A round deck carries the glass cover and the ornaments of a table lamp; places are in mm from its centre. An M10 pipe passes the centre, where a 32 mm face below and an 18 mm face above clamp it. A toothed washer in the lower face bites the deck and earths it. The glass, 124 mm across, rests on it and, when someone leans on the lamp, presses with 112 N. Four posts at radius 54.75, at 26° and every 90° from there, are held by M3 flat-head screws from below. Five M5 wire feet with 90° heads, 8 mm across with a 0.3 mm land, must lie flush on top at (-30.5, 3), (29.5, 23), (38.5, 5), (-21.5, -28) and (-25, 37). An M6 stud passes at (33, -20). The deck may weigh 1.4 kg at most, and 100 are needed a year.

Stiffness, weight and flush fixings decide this plate. I cut it from half-hard brass C260 sheet, 3 mm thick and 152 mm across, which leaves a 14 mm ledge round the glass and weighs 0.46 kg.

Someone who leans on the lamp loads one side of the plate. Taken as a simple cantilever, 32 mm wide and 46 mm long from the edge of the 32 mm clamp face, 112 N at the glass gives about 107 MPa. Half-hard C260 yields at about 360 MPa, so a thicker plate isn't needed; annealed sheet can yield near 100 MPa and won't do.

The laser cuts the rim, the 10.5 mm centre hole and the 6.6 mm stud hole. The nine small holes are drilled in a jig and countersunk:

- **Wire feet:** 5.3 mm, countersunk to 8.6 mm from above. The extra 0.6 mm sinks the head by its 0.3 mm land, so the foot ends flush.
- **Post screws:** 3.4 mm, countersunk to 6.8 mm from below.

Both countersinks are at most 1.7 mm deep and leave a straight land of 1.3 mm. The plate is then tumbled and darkened, and its lower clamping face stays bare for the earth.

CAD program (CadQuery, mm):

```python
"""Deck."""

import cadquery as cq

PIPE_CLEAR = 10.5
STUD_CLEAR = 6.6
DECK_D, DECK_T = 152, 3
POSTS = 4
POST_ANGLE = 26
POST_D = 6.5
POST_PLAY = 1.5
POST_CLEAR = 3.4
POST_SINK = 6.8
PEDESTAL_AT = (33, -20)
WIRE_FOOT_HEAD = 8
WIRE_FOOT_LAND = 0.3
WIRE_FOOT_CLEAR = 5.3
WIRE_FOOT_SINK = WIRE_FOOT_HEAD + 2 * WIRE_FOOT_LAND
FRONT_BALL, REAR_BALL = (-21.5, -28, 92), (-25, 37, 175)  # centres, above the deck
COIL_AT = (-34.5, 13)
COIL_R = 10
COIL_KNEE = 4
COIL_SPAN = 64
STALK_AT = (38.5, 5)
GLASS_D = 124
GLASS_WALL = 2.5
POST_R = GLASS_D / 2 - GLASS_WALL - POST_PLAY - POST_D / 2
COIL_FOOT, COIL_END = (COIL_KNEE, -COIL_R), (COIL_SPAN, COIL_R)  # where the two ends enter the deck, from the coil's axis
CUT_HOLES = [((0, 0), PIPE_CLEAR), (PEDESTAL_AT, STUD_CLEAR)]
WIRE_PLACES = [*[(COIL_AT[0] + x, COIL_AT[1] + y) for x, y in (COIL_FOOT, COIL_END)], STALK_AT, FRONT_BALL[:2], REAR_BALL[:2]]

deck = cq.Workplane("XY").circle(DECK_D / 2).extrude(-DECK_T)
for at, d in CUT_HOLES:
    deck = deck.faces(">Z").workplane(origin=(0, 0, 0)).pushPoints([at]).hole(d)
deck = (
    deck.faces(">Z")
    .workplane(origin=(0, 0, 0))
    .pushPoints(WIRE_PLACES)
    .cskHole(WIRE_FOOT_CLEAR, WIRE_FOOT_SINK, 90)
)
# the underside's y axis is flipped, so the post angle is negative there
deck = (
    deck.faces("<Z")
    .workplane(origin=(0, 0, 0))
    .polarArray(POST_R, -POST_ANGLE, 360, POSTS)
    .cskHole(POST_CLEAR, POST_SINK, 90)
)

result = deck
```
